A gimbal's roll motor must not turn past 87 degrees either way, or its leads are overtwisted. The stop has to fit in the motor's mouth. Heights are in mm from the stator base's face.
- Rotating bell: rim at 0.3, seat 32.45 across, wall out to 34.5. The magnet ring closes the seat at 1.6. The rim may be notched at the bottom.
- Fixed base: a lip from radius 14.05 to 14.9, 1.2 high, which may be cut away over part of its turn.
- The stator, 28 across, must pass through at assembly.
- Load: a hand on the lens, 50 N at 41 mm from the axis, gives 2 N m in either direction.
- The stop must not depend on adhesive for that load.
- Quantity: 500 a year.

The only free room is a band 1.3 mm high under the magnets, so the stop is a flat ring 1.2 mm thick with a shoe that reaches inward to the lip.

The shoe's inner radius is 14.2 mm: it passes the stator by 0.2 mm and overlaps the lip by 0.7 mm. Two newton metres there is 140 N on 0.7 x 0.8 mm, or 250 MPa. That calls for hard strip, and 301 spring steel can be laser-cut without a tool.

The shoe spans 60 degrees. With the lip open over 234 degrees, that leaves 87 each way. A key 3.8 mm wide at its middle sits in the bell's notch and takes the push, about 120 N on 1.2 mm², so adhesive only keeps the ring from falling out.

The rest is a band 1 mm wide that clears the lip by 0.3 mm. A 2 mm slit opposite the shoe lets it spring into the seat whatever the cut's tolerance.

The part in build123d (millimetres):

```python
"""Roll stop ring. Its shoe runs between the ends of the base's lip, and is so long that their push goes straight to the key and the bell's wall.
The ring is slit, so that it enters the magnet ring's seat however the cut falls.
z = 0 lies 0.4 mm above the stator base's face, and -x is the bottom."""

import math
from build123d import *

MOTOR_R = 17.25
RING_R = 16.2
STOP_RING_T, STOP_RING_W, STOP_RING_SLIT, SHOE_R, SHOE_HALF = 1.2, 1, 2, 14.2, 30  # the shoe passes over the stator at assembly
STOP_KEY = 3.8
PLAY = 0.05
CUT = Mode.SUBTRACT


def polar(r, angle):
    return r * math.cos(math.radians(angle)), r * math.sin(math.radians(angle))


def outline(points, plane=Plane.XY):
    """A polygon; a third number rounds that corner."""
    with BuildSketch(plane) as sketch:
        with BuildLine():
            Polyline(*[p[:2] for p in points], close=True)
        make_face()
        for p in points:
            if len(p) > 2:
                fillet(sketch.vertices().sort_by_distance((p[0], p[1], 0))[0], p[2])
    return sketch.sketch


def sector(half):
    """A wedge about -x, so many degrees to each side, that reaches past a motor."""
    return outline([(0, 0)] + [polar(2 * MOTOR_R, 180 + half * k / 2) for k in range(-2, 3)])


with BuildPart() as stop:
    with BuildSketch():
        Circle(RING_R)
        Rectangle(MOTOR_R, STOP_KEY, align=(Align.MAX, Align.CENTER))
        Circle(MOTOR_R - PLAY, mode=Mode.INTERSECT)
        Circle(SHOE_R, mode=CUT)
        add(sector(SHOE_HALF), mode=Mode.INTERSECT)
        add(Circle(RING_R, mode=Mode.PRIVATE) - Circle(RING_R - STOP_RING_W, mode=Mode.PRIVATE))
        with Locations((RING_R, 0)):
            Rectangle(4 * STOP_RING_W, STOP_RING_SLIT, mode=CUT)
    extrude(amount=STOP_RING_T)

result = stop.part
```
